- Position: between the inner rings of two ball bearings, 25 × 37 × 7 mm, in the neck of a robot.
- The outer rings are held apart by a fixed sleeve, 18 mm long with a 33 mm bore. The inner rings must stand equally far apart. The sleeve is 36.8 mm outside in a 37 mm housing bore, so it may be clamped 0.1 mm off centre.
- Each inner ring is 28.8 mm across its face. The outer ring begins at 29.3 mm and stands still.
- A 25 mm spindle is pressed down through the stack after it is assembled. It grips only the upper inner ring. The lower ring is backed from below meanwhile.
- The press force, up to 2 kN, passes through this part.
- Nobody can see or reach the part once it is in, and it must not block the spindle.
- It then turns with the spindle, slowly and dry. 100 a year.

Without this part the press force would go through the balls of the upper bearing. A turned aluminium ring carries it from one inner ring to the other.

It is faced to the sleeve's 18 mm. Its ends are 28.5 mm outside, so they touch only the inner rings. The bore is 25.2 mm, free on the spindle. At the chamfered end about 99 mm² remains, and 2 kN gives 20 MPa.

A loose ring could slide sideways and catch the spindle. The middle 10 mm therefore swells to a collar of 32.4 mm, which has only 0.3 mm all round in the 33 mm sleeve. With the sleeve itself 0.1 mm off centre, the ring can lie 0.4 mm off. The bore's edge then overlaps the spindle by 0.3 mm, and a 0.5 mm chamfer at the upper end guides it in. So far off, the ring's ends just reach the edge of the outer rings, but the spindle is through and has centred them before it grips the upper ring and the press force comes.

Once the spindle is through, it centres the ring to about 0.1 mm. The sleeve may lie 0.1 mm off the other way. That would use up the 0.2 mm round a collar of 32.6 mm, which could then rub on the sleeve; 32.4 mm leaves 0.1 mm clear. The collar stops 4 mm short of both ends, away from the outer rings.

CAD program (FreeCAD, mm):

```python
"""Inner spacer."""

import FreeCAD as App
import Part
from FreeCAD import Vector

LEAD_IN = 0.5
PAN_BEARING = (25, 37, 7)
HOUSING_H = 36
HOUSING_FLOOR = 4
SPACER_L, SPACER_BORE, SPACER_PLAY = HOUSING_H - HOUSING_FLOOR - 2 * PAN_BEARING[2], 33, 0.2
INNER_SPACER_BORE, INNER_SPACER_COLLAR, INNER_SPACER_END = PAN_BEARING[0] + SPACER_PLAY, SPACER_BORE - 3 * SPACER_PLAY, 4  # the collar clears the sleeve when both lie off centre
SPINDLE_SHOULDER = 28.5


def lead_in(part, d, z):
    """In a part: a chamfer on the mouth of a bore."""
    return part.cut(Part.makeCone(d / 2 - LEAD_IN, d / 2 + LEAD_IN, 2 * LEAD_IN, Vector(0, 0, z - 2 * LEAD_IN)))


ends, collar = (INNER_SPACER_END, SPACER_L - INNER_SPACER_END), INNER_SPACER_COLLAR
spacer = Part.makeCylinder(SPINDLE_SHOULDER / 2, SPACER_L)
spacer = spacer.fuse(Part.makeCylinder(collar / 2, ends[1] - ends[0], Vector(0, 0, ends[0])))
spacer = spacer.cut(Part.makeCylinder(INNER_SPACER_BORE / 2, SPACER_L))
spacer = lead_in(spacer, INNER_SPACER_BORE, SPACER_L)

result = spacer.removeSplitter()
Part.show(result)
```
